Customers bolt their fixtures to this plate, the moving top of a linear stage. Payload 30 kg; peak drive force 300 N.

Datum: the plate's top face and its middle; x along the travel.
- Fixture pattern: x = ±25.4, ±76.2, ±101.6; y = 0, ±60. All M6, except 5 H7 dowels at x = ±101.6, y = 0.
- Two saddle flanges carry it: tops 7 mm down, x = ±92, y = ±70.5 to ±83, M4 threads at x = ±28.5 and ±85.5, y = ±78. The rear flange's inner face, y = 70.5, is true to the travel. Past x = ±92 both flanges run on to ±109, tops 10.5 mm down.
- A cable arm's tongue, 47 wide, enters from the rear to y = 71, top also 7 mm down, M4 threads at x = ±13.5, y = 78. From y = 90 outward the arm is 38 wide and rises to the plate's top. Leads in a guard 18.8 wide pass through a gap in its middle, up to 5.6 mm below the top, from y = 69 outward.
- A fixed cover lies 11 mm down; nothing may touch it.
- The protective earth comes from the arm through its two screws into the plate, and goes on through the flange screws to the saddle.

Room: 240 × 200 mm. 200 a year, indoors.

Fixture screws must hold well yet never reach the cover. That sets the thickness: 10 mm takes blind M6 threads 7.5 mm deep, drilled to 9, with 1 mm of metal left below. These holes and the dowels' need a flat-bottomed tool: a common 118° drill adds about 1.5 mm of point and would break through. The underside then clears the cover by 1 mm, and the flanges' low ends by 0.5 mm.

Bending is no problem. With 30 kg in the middle of the 156 mm between screw rows, 294 × 156³ / (48 × 69,000 × 18,833) gives 0.02 mm.

It is milled from 6061 and black anodised. The film insulates, so the ten M4 countersinks are masked and carry the earth on bare metal; threads and dowel holes are masked too, to keep their size. At 226 × 180 mm it leaves 8.9 mm outside the dowel holes.

Pockets 3 mm into the underside take the flanges. The rear pocket's inner wall bears on the flange's true face, so the dowel holes line up with the travel; the front pocket has 0.2 mm of play. A notch lets the arm in, and a 19 mm duct above it passes the leads. Skirts along both sides hang beside the flanges' edges. All ten M4 heads are countersunk flush.

CAD program (build123d, mm):

```python
"""Wide carriage plate. z = 0 is the stage's mounting face, so the plate's top lies at z = 80."""

from dataclasses import dataclass
from build123d import *

TAP_DRILL = {2.5: 2.05, 3: 2.5, 4: 3.3, 5: 4.2, 6: 5.0}
CLEAR = {2.5: 2.9, 3: 3.4, 4: 4.5, 5: 5.5, 6: 6.6}
SINK = 2.24  # ISO 10642 head, in screw diameters
LEAD_IN = 0.3
REAM_STOCK = 0.2


@dataclass(frozen=True)
class Guide:
    """A profile rail with its ball block, to catalogue sizes."""

    width: float
    height: float
    pitch: float
    screw: float
    screw_length: float
    bore: float
    bore_depth: float
    block_width: float
    block_length: float
    steel_length: float
    block_under: float
    block_top: float
    block_holes: float
    block_thread: float


GUIDE_15 = Guide(15, 15, 60, 4, 20, 7.5, 5.3, 34, 61.4, 39.4, 4.3, 28, 26, 5)


@dataclass(frozen=True)
class Stage:
    """The stage's sizes. x runs along the travel, +y is the rear, where the cable arm enters."""

    name: str
    place: tuple
    length: float
    width: float
    travel: float
    carriage_x: float
    plate_length: float
    plate_screws: tuple
    payload_columns: tuple
    payload_row: float
    payload_thread: float
    payload_dowel: float
    guide: Guide
    rail_y: float
    rail_length: float
    block_x: float
    saddle_length: float
    stop_screws: tuple
    stop_seat: float
    bumpers: int
    coil_length: float
    coil_screws: tuple
    lead_y: float
    hall_y: float
    links: int
    chain_foot_x: float
    mount_columns: tuple
    mount_row: float
    bolt_columns: tuple
    bolt_row: float

    def inside(self, inset):
        """The y that lies so far inside the chassis' side."""
        return self.width / 2 - inset

    def behind(self, distance):
        """The y that lies so far behind the chassis."""
        return self.width / 2 + distance


WIDE = Stage(
    name="Wide", place=(0, 0), length=790, width=180, travel=500, carriage_x=5.5,
    plate_length=226, plate_screws=(28.5, 85.5), payload_columns=(25.4, 76.2, 101.6), payload_row=60, payload_thread=6, payload_dowel=5,
    guide=GUIDE_15, rail_y=53.5, rail_length=734, block_x=63, saddle_length=188, stop_screws=(49, 66), stop_seat=42, bumpers=4,
    coil_length=168, coil_screws=((32, 26), (72, 26)), lead_y=26, hall_y=20.5,
    links=23, chain_foot_x=-12, mount_columns=(100, 225, 350), mount_row=75, bolt_columns=(50, 175, 300), bolt_row=66.5,
)
PLATE_TOP, PLATE_UNDER, PLATE_CORNER, PLATE_EDGE, PLATE_LAND, PLATE_SCREW_INSET = 80, 70, 8, 0.5, 44, 12
SKIRT_UNDER, SKIRT_RELIEF, BUTTON_BORE, BUTTON_BORE_DEPTH = 66.5, 68.5, 8.5, 3.5
SKIRT, SEAT_CORNER, SEAT_PLAY = 6.5, 3.5, 0.2
PAYLOAD_DEPTH, PAYLOAD_DRILL = 7.5, 9
WEB_INSET = 19.5
WEB_PAST_SCREW = 6.5
WEB_WINDOW = 48
FLANGE_TOP = 73
ARM_SCREW_X = 13.5
DUCT_WIDTH = 19
DUCT_ROOF = 74.5
DUCT_INSET = 22
BELOW = (Align.CENTER, Align.CENTER, Align.MAX)
ABOVE = (Align.CENTER, Align.CENTER, Align.MIN)


def both(*values):
    return sorted({way * v for v in values for way in (-1, 1)})


def grid(xs, ys):
    return [(x, y) for y in ys for x in xs]


def level(z):
    return Plane.XY.offset(z)


def on(z, points):
    return [(x, y, z) for x, y in points]


def drilled(d, depth):
    Cylinder(d / 2, depth, align=BELOW, mode=Mode.SUBTRACT)


def countersunk(d):
    Cone(0, d / 2, d / 2, align=BELOW, mode=Mode.SUBTRACT)


def plate_screws(s):
    return grid(both(*s.plate_screws), both(s.inside(PLATE_SCREW_INSET)))


def arm_screws(s):
    return grid(both(ARM_SCREW_X), [s.inside(PLATE_SCREW_INSET)])


def payload_dowels(s):
    return grid(both(s.payload_columns[-1]), [0])


def payload_holes(s):
    return [p for p in grid(both(*s.payload_columns), both(0, s.payload_row)) if p not in payload_dowels(s)]


def web_end(s):
    return s.plate_screws[-1] + WEB_PAST_SCREW


def flange_seats(s):
    """The two y of each seat in the plate. The rear one's inner wall lies against its web, and sets the plate to the travel."""
    return (s.inside(WEB_INSET), s.inside(SKIRT)), (-s.inside(SKIRT), -s.inside(WEB_INSET + SEAT_PLAY))


s = WIDE

thick = PLATE_TOP - PLATE_UNDER
with BuildPart() as plate:
    with BuildSketch(level(SKIRT_UNDER)):
        RectangleRounded(s.plate_length, s.width, PLATE_CORNER)
    extrude(amount=PLATE_TOP - SKIRT_UNDER)
    chamfer(plate.faces().sort_by(Axis.Z)[-1].edges(), PLATE_EDGE)
    with Locations((0, 0, SKIRT_UNDER)):  # a skirt stays along each side, relieved between its two lands
        Box(s.plate_length, 2 * s.inside(SKIRT), PLATE_UNDER - SKIRT_UNDER, align=ABOVE, mode=Mode.SUBTRACT)
        Box(s.plate_length - 2 * PLATE_LAND, s.width, SKIRT_RELIEF - SKIRT_UNDER, align=ABOVE, mode=Mode.SUBTRACT)
    with BuildSketch(level(SKIRT_UNDER)):  # seats for the saddle's flanges, and the way in for the arm
        for y0, y1 in flange_seats(s):
            with Locations((0, y0)):
                RectangleRounded(2 * (web_end(s) + SEAT_CORNER), y1 - y0, SEAT_CORNER, align=(Align.CENTER, Align.MIN))
        with Locations((0, s.behind(0))):
            Rectangle(WEB_WINDOW, 2 * PLATE_SCREW_INSET)
    extrude(amount=FLANGE_TOP - SKIRT_UNDER, mode=Mode.SUBTRACT)
    with BuildSketch(level(PLATE_UNDER)):  # duct for the leads
        with Locations((0, s.inside(DUCT_INSET))):
            RectangleRounded(DUCT_WIDTH, 2 * DUCT_INSET, SEAT_CORNER, align=(Align.CENTER, Align.MIN))
    extrude(amount=DUCT_ROOF - PLATE_UNDER, mode=Mode.SUBTRACT)
    with Locations(on(PLATE_TOP, plate_screws(s) + arm_screws(s))):
        drilled(CLEAR[4], thick)
        if s is WIDE:
            countersunk(SINK * 4)
        else:
            drilled(BUTTON_BORE, BUTTON_BORE_DEPTH)
    with Locations(on(PLATE_TOP, payload_holes(s))):  # blind, so that no screw or dowel reaches the cover
        drilled(s.payload_thread, PAYLOAD_DEPTH)
        drilled(TAP_DRILL[s.payload_thread], PAYLOAD_DRILL)
    with Locations(on(PLATE_TOP, payload_dowels(s))):  # H7
        drilled(s.payload_dowel, PAYLOAD_DEPTH)
        drilled(s.payload_dowel - REAM_STOCK, PAYLOAD_DRILL)
        countersunk(s.payload_dowel + 2 * LEAD_IN)

result = plate.part
```
